- A lifting plate in a small truck rises 50 mm, plus 2 mm to a hard stop at each end. Four of these keep it upright and take its side loads.
- Datum: top face of a fixed linear ball bearing, z = 0. The bearing is for a 20 mm shaft and reaches down to z = -80.
- Above it, an 8.5 mm steel pad moves with the plate. Its underside is at z = 0 on the lower stop and z = 54 on the upper one. The pad has a 10 mm hole for an M8 screw from above.
- At the lower end goes a 4 mm washer, 30 mm across, with an M8 button-head screw. It meets the bearing's lower face as the upper hard stop.
- The truck's floor is at z = -144.5.
- Side load: 0.33 kN each, when a rack slides into place.
- 800 a year; indoors, some dust.

Ball bearings need a hard, ground track, so I buy hardened 20 mm shafting and only cut it to length. The surface is too hard to thread, but the core is soft. Both ends get an M8 hole 22 mm deep on the axis.

The stops set the length. On the upper stop the pad is at 54 mm and the washer must touch the bearing at -80 mm: 134 mm. The rod then fills the whole bearing at every height.

On the lower stop the end hangs at -134 mm. Washer and screw head bring that to about -142.4 mm, 2 mm above the floor, so a rod 3 mm longer would hit it.

Raised, the side load bends it by 330 N × 54 mm = 18 Nm, or 23 MPa in a 20 mm section. The tip moves about 0.01 mm. A 1 mm chamfer at each end leads it past the bearing's wiper.

CAD program (CadQuery, mm):

```python
"""Guide rod."""

import cadquery as cq

STROKE, OVERRUN = 50, 2  # between the switches, and on to each hard stop
GUIDE_L = 80
ROD_D = 20
ROD_L = GUIDE_L + STROKE + 2 * OVERRUN

ROD_TAPPED = 22

rod = (
    cq.Workplane("XY")
    .circle(ROD_D / 2)
    .extrude(-ROD_L)
    .edges("%CIRCLE")
    .chamfer(1)
    .faces(">Z")
    .workplane()
    .hole(8, ROD_TAPPED)
    .faces("<Z")
    .workplane()
    .hole(8, ROD_TAPPED)
)

result = rod
```
